What we need here is the part of a folding switch handle that the lineman holds, often in gloves.

It hinges on an 8 mm pin at the end of a steel arm, 15 mm thick and 20 mm wide. For use it unfolds by 180° and stands in line with the arm. A heel on the arm, with its face 4 mm beyond the pin and 15 mm deep from the centre line, is there to stop it.

For stowing it folds back along the arm. The arm's other pivot is 160 mm from the pin, inside a socket 36 mm in diameter. A cover closes 22 mm above the arm's centre line.

The hand is centred 90 mm from the pin and pulls with 300 N, parallel to the pin. The handle lives in a damp outdoor pocket. Output is 600 a year.

The grip has to share its space with the arm when stowed, so it is a channel that closes over it. It is laser cut from 2 mm S355 and formed over a mandrel.

The inside is 15.6 mm wide, for the 15 mm arm. The web passes 1.75 mm above the arm's edge, and its outside stands 13.75 mm from the centre line, below the cover at 22.

It ends 135 mm from the pin. Folded, that is 160 - 135 - 18 = 7 mm short of the socket, and it leaves 45 mm of grip beyond the hand's centre.

The web starts 4 mm from the pin. That end swings round and meets the arm's heel, so the stop needs no extra part.

Two rounded ears carry the pin. The hand's 300 N x 90 mm, over 17.6 mm between the ears, puts 1530 N in each. Beside the hole 9.8 x 2 mm remains, at 78 MPa. Tumbling takes the sharp edges off for the hand, and zinc plating resists rust.

CAD program (FreeCAD, mm):

```python
"""Handle grip."""

import math

import FreeCAD as App
import Part
from FreeCAD import Vector

THIN_SHEET = 2
SMALL_PIN = 8
PIN_PLAY = 0.2
SMALL_EYE = SMALL_PIN + PIN_PLAY
GRIP_L = 135
Y = Vector(0, 1, 0)


def arch(x, half_width, bottom, top, r):
    """A face in the plane at x, with its two upper corners rounded to r."""
    w, k = half_width, r * (1 - math.sqrt(0.5))
    a, b = Vector(x, -w, bottom), Vector(x, -w, top - r)
    c, d = Vector(x, -w + r, top), Vector(x, w - r, top)
    e, f = Vector(x, w, top - r), Vector(x, w, bottom)
    edges = [
        Part.LineSegment(a, b).toShape(),
        Part.Arc(b, Vector(x, -w + k, top - k), c).toShape(),
        Part.LineSegment(c, d).toShape(),
        Part.Arc(d, Vector(x, w - k, top - k), e).toShape(),
        Part.LineSegment(e, f).toShape(),
        Part.LineSegment(f, a).toShape(),
    ]
    return Part.Face(Part.Wire(edges))


def ear(y, length, width):
    """A strip of sheet from y upward, with a round end about the y axis."""
    r = width / 2
    a, b = Vector(0, y, -r), Vector(0, y, r)
    c, d = Vector(length, y, r), Vector(length, y, -r)
    edges = [
        Part.Arc(a, Vector(-r, y, 0), b).toShape(),
        Part.LineSegment(b, c).toShape(),
        Part.LineSegment(c, d).toShape(),
        Part.LineSegment(d, a).toShape(),
    ]
    return Part.Face(Part.Wire(edges)).extrude(Y * THIN_SHEET)


HANDLE_FORK = 15.6

y, web, start, ear_w, ear_l = (HANDLE_FORK + THIN_SHEET) / 2, 12.75, 4, 18, 20
along = Vector(GRIP_L - start, 0, 0)

# the folded channel, with inside radius THIN_SHEET
outer = arch(start, y + THIN_SHEET / 2, -ear_w / 2, web + THIN_SHEET / 2, 2 * THIN_SHEET).extrude(along)
inner = arch(start, y - THIN_SHEET / 2, -ear_w / 2, web - THIN_SHEET / 2, THIN_SHEET).extrude(along)
piece = outer.cut(inner)

ears = [ear(side * y - THIN_SHEET / 2, ear_l, ear_w) for side in (-1, 1)]
piece = piece.multiFuse(ears).removeSplitter()

eye = Part.makeCylinder(SMALL_EYE / 2, 2 * HANDLE_FORK, Vector(0, -HANDLE_FORK, 0), Y)
piece = piece.cut(eye)

result = piece
Part.show(result)
```
